The fixed part of a drone's rotor motor: it holds the stator and both bearings. Datum: top of the case lid below, on the rotor's axis.

- The lid is 48 mm wide and 5 mm thick. M4 x 10 screws come up through it at (±24, ±14).
- Stator: bore 38 mm, core from z = 8 to 28, coils 2 mm longer at each end. It is bonded on.
- Two bearings, 28 mm outside and 8 mm wide, at z = 0 to 8 and 18 to 26, with a loose spacer between. The lid closes the seat below.
- Three 5 mm leads, 7 mm apart, go down at x = 32 through a rubber seal.
- A magnet ring, 86 mm inside, turns from z = 6.5 up; the bell's underside is at 31.5.
- Rotor thrust 159 N upward, torque 5 N m.
- Water that enters the open bell must run out beside the lid.
- 720 a year.

Both bearings must share one axis, so their 28 mm seat is bored in one cut from below. It ends at a 2 mm lip with a 25 mm opening. The upper bearing pushes on that lip with the 159 N of thrust: 159 / (π x 28 x 2) = 0.9 MPa in shear.

This is a turned part in 6061-T6, which also leads heat out of the stator. The post is 37.96 mm in diameter. A 42 mm step carries the core at z = 8, so the coils clear the 5 mm flange by 1 mm. Over 20 mm of bond, 5 N m make only 0.11 MPa.

The flange is 80 mm across, inside the magnet ring, and just thick enough for the 5 mm that the screws reach. An 8 x 22 mm slot holds the leads' seal. Two curved vents, 12 mm wide, lie to the sides, where most of their opening is clear of the lid.

CAD program (build123d, mm):

```python
"""Motor base."""

from build123d import *

LEAD_IN = 0.5
LID_HOLE = 24
BASE_D = 80
BASE_T = 5
POST_D = 38
POST_H = 28
MOTOR_SCREWS = [(x, y) for x in (-24, 24) for y in (-14, 14)]
BASE_VENT_R, BASE_VENT_W, BASE_VENT_ARC = 31, 12, 70
PHASE_X = 32
PHASE_PITCH = 7
PHASE_W = 8
PHASE_L = 2 * PHASE_PITCH + PHASE_W
STATOR_Z = 8
BEARING_D = 28
BEARING_TOP = 26
CUT = Mode.SUBTRACT


def barrel(d, start, end, spots=((0, 0),), plane=Plane.XY, mode=Mode.ADD):
    """Round bosses from start to end along the plane's normal."""
    with BuildSketch(plane.offset(start)) as sketch:
        with Locations(*spots):
            Circle(d / 2)
    extrude(sketch.sketch, amount=end - start, mode=mode)


def hole(d, start, end, spots=((0, 0),), plane=Plane.XY):
    barrel(d, start, end, spots, plane, CUT)


def slab(w, h, start, end, spots=((0, 0),), r=0, plane=Plane.XY, mode=Mode.ADD):
    """Rectangular bosses with corners of radius r."""
    with BuildSketch(plane.offset(start)) as sketch:
        with Locations(*spots):
            if 2 * r == min(w, h):
                SlotOverall(max(w, h), min(w, h), rotation=90 * (h > w))
            elif r:
                RectangleRounded(w, h, r)
            else:
                Rectangle(w, h)
    extrude(sketch.sketch, amount=end - start, mode=mode)


def turned(profile, plane=Plane.XY, mode=Mode.ADD):
    """A profile of (diameter, height) points, revolved about the plane's normal."""
    with BuildSketch(Plane(plane.origin, plane.x_dir, -plane.y_dir)) as sketch:
        with BuildLine():
            Polyline(*[(d / 2, z) for d, z in profile], close=True)
        make_face()
    revolve(sketch.sketch, Axis(plane.origin, plane.z_dir), mode=mode)


BASE_OUTSIDE = [(BASE_D - 1, 0), (BASE_D, 0.5), (BASE_D, BASE_T - 1), (BASE_D - 2, BASE_T), (POST_D + 4, BASE_T), (POST_D + 4, STATOR_Z), (POST_D - 0.04, STATOR_Z),
                (POST_D - 0.04, POST_H - LEAD_IN), (POST_D - 1, POST_H)]
BASE_INSIDE = [(BEARING_D + 2 * LEAD_IN, 0), (BEARING_D, LEAD_IN), (BEARING_D, BEARING_TOP), (LID_HOLE + 1, BEARING_TOP), (LID_HOLE + 1, POST_H)]

with BuildPart() as base:
    turned(BASE_OUTSIDE + BASE_INSIDE[::-1])
    hole(4, 0, BASE_T, MOTOR_SCREWS)
    slab(PHASE_W, PHASE_L, 0, BASE_T, [(PHASE_X, 0)], PHASE_W / 2, mode=CUT)
    with BuildSketch():  # vents, which open beside the case
        for middle in (90, 270):
            SlotArc(Edge.make_circle(BASE_VENT_R, start_angle=middle - BASE_VENT_ARC / 2, end_angle=middle + BASE_VENT_ARC / 2), BASE_VENT_W)
    extrude(amount=BASE_T, mode=CUT)

result = base.part
```
